- Caps each end of a wound stator tooth and keeps the coil off the iron. One shape must serve both ends.
- Datum: motor axis for radii, the stack's end face for heights.
- Tooth: 6 mm wide from radius 24.4 to 33, with a 10.6 mm wide shoe inside that. A slot 2.4 x 1.2 mm at radius 33.1 is open to the end face. Teeth stand 30° apart. Slot liners 0.2 mm thick cover the tooth's sides and run 1.5 mm past its end face.
- Coil end: 3.3 mm high at the shoe and 4.5 at the back, above whatever it is wound on.
- Rotor radius 23 mm; housing bore radius 36.5 at the narrower end.
- At the rear, a 1.6 mm thick wiring board rests on eleven of the twelve caps, located by half-round notches 1.6 mm wide in its rim, at radius 34.
- Winding tension; 120 °C; potted in epoxy afterwards.
- 720,000 a year.

Heat, wire tension and a live winding point to glass-filled, flame-retardant PBT, injection moulded. The parting face is the one that lies on the tooth.

A bridge 6 mm wide and 1.5 thick carries the wire across the iron. Its two long top edges are rounded to 0.5 mm, because the wire bends 90° over them under tension and a sharp edge can damage its enamel. The slot liners end level with the bridge's top, so the first turns fold their last 0.5 mm onto the rounding. Cheeks keep the turns in: 5.2 mm high at the shoe and 6.5 at the back, each 0.4 to 0.5 mm above the coil. The inner cheek is only 0.9 mm thick and starts at radius 23.5, so it stays 0.5 mm from the rotor. The outer one is 2 mm thick and 16.4 wide; its corners reach radius 36, inside the housing's bore.

A peg 2 mm long enters the tooth's slot with 0.05 mm play and locates the cap during winding. On the outer cheek a 1.4 mm post, as tall as the wiring board is thick, locates the board. At the front the post has no job, but one mould makes all 24.

The part in CadQuery (millimetres):

```python
"""Tooth insulator. It caps one end of a tooth: a bridge for the coil's end between two cheeks."""

import cadquery as cq

BOARD_T = 1.6
DRAFT = 1.5
TOOTH_W = 6
SHOE_AT = 24.4
YOKE_AT = 33
PEG, PEG_AT, PEG_H, PEG_PLAY = (2.4, 1.2), 33.1, 2, 0.05  # an insulator's peg in the tooth's root
BRIDGE_T, INSULATOR_DRAFT = 1.5, 0.5
BRIDGE_R = 0.5  # on the bridge's two long top edges, to spare the wire's enamel
INNER_CHEEK, OUTER_CHEEK = (0.9, 10.4, 5.2), (2, 16.4, 6.5)  # thickness, width, height
POST_D = 1.4
POST_AT = 34

insulator = (
    cq.Workplane("XY")
    .center((SHOE_AT + YOKE_AT) / 2, 0)
    .rect(YOKE_AT - SHOE_AT + 2 * 0.5, TOOTH_W)
    .extrude(BRIDGE_T, taper=INSULATOR_DRAFT)
    .faces(">Z")
    .edges("|X")
    .fillet(BRIDGE_R)
)

for x, (thickness, width, height) in ((SHOE_AT - INNER_CHEEK[0], INNER_CHEEK), (YOKE_AT, OUTER_CHEEK)):
    cheek = (
        cq.Workplane("XY")
        .center(x + thickness / 2, 0)
        .rect(thickness, width)
        .extrude(height, taper=INSULATOR_DRAFT)
    )
    insulator = insulator.union(cheek)

post = (
    cq.Workplane("XY", origin=(POST_AT, 0, OUTER_CHEEK[2]))
    .circle(POST_D / 2)
    .extrude(BOARD_T, taper=2 * DRAFT)
)
peg = (
    cq.Workplane("XY", origin=(PEG_AT, 0, 0))
    .slot2D(*[size - PEG_PLAY for size in PEG])
    .extrude(-PEG_H, taper=2 * DRAFT)
)

result = insulator.union(post).union(peg)
```
